Inside a manipulator's arm, a rope turns back round a fixed sheave that runs on one sealed 6001 bearing, 12 x 28 x 8. The axle holds this sheave from one side only. Measured from the arm's middle plane, a 15 mm thick aluminium cheek with a 16 mm bore stands between 29 and 44 mm, the rope and the bearing's middle lie at 52 mm, and the arm's side wall begins at 62 mm. The sheave is 12 mm wide and must not touch the cheek. If the second rope breaks, this one carries 526 N in both its runs, 1.05 kN on the axle. The yearly need is 120.

The load hangs 8 mm outside the cheek: 1.05 kN x 8 mm on a 16 mm shank is 21 MPa. At the step to the 12 mm journal the lever is 4 mm and the stress 25 MPa. C45 bar has ample reserve, so the bearing and the bore set the diameters.

The shank runs the cheek's full 15 mm and 4 mm beyond. Its shoulder at 48 mm places the bearing and leaves 2 mm between sheave and cheek. A circlip groove, 11.5 mm across, begins at 56 mm, right behind the bearing. The axle ends at 59.5 mm, 2.5 mm short of the wall. The plain shank, 0.04 mm under size, slides into the cheek, where a set screw can hold it. All steps fall to one side, so it is turned from one end of the bar.

The part in OpenSCAD (millimetres):

```openscad
// Stub axle.

$fn = 96;

ROPE_Y = 52;
CHEEK_Y = 29;
AXLE_D = 16;
JOURNAL_D = 12;
BEARING_W = 8;

SEAT_Y = ROPE_Y - BEARING_W / 2;
CLIP_Y = SEAT_Y + BEARING_W;
AXLE_END = SEAT_Y + BEARING_W + 3.5;

edge = 0.5;
eps = 0.01;

// A stepped shaft about Z, with its edges chamfered.
module outside() {
    seat_r = (AXLE_D - 0.04) / 2;
    journal_r = JOURNAL_D / 2;
    polygon([
        [0, CHEEK_Y],
        [seat_r - edge, CHEEK_Y],
        [seat_r, CHEEK_Y + edge],
        [seat_r, SEAT_Y - edge],
        [seat_r - edge, SEAT_Y],
        [journal_r, SEAT_Y],
        [journal_r, AXLE_END - edge],
        [journal_r - edge, AXLE_END],
        [0, AXLE_END]
    ]);
}

module ring(bore, d, z0, z1) {
    translate([bore / 2, z0])
        square([(d - bore) / 2, z1 - z0]);
}

rotate_extrude()
    difference() {
        outside();
        ring(11.5, JOURNAL_D + 2 * eps, CLIP_Y, CLIP_Y + 1.1);  // DIN 471 12
    }
```
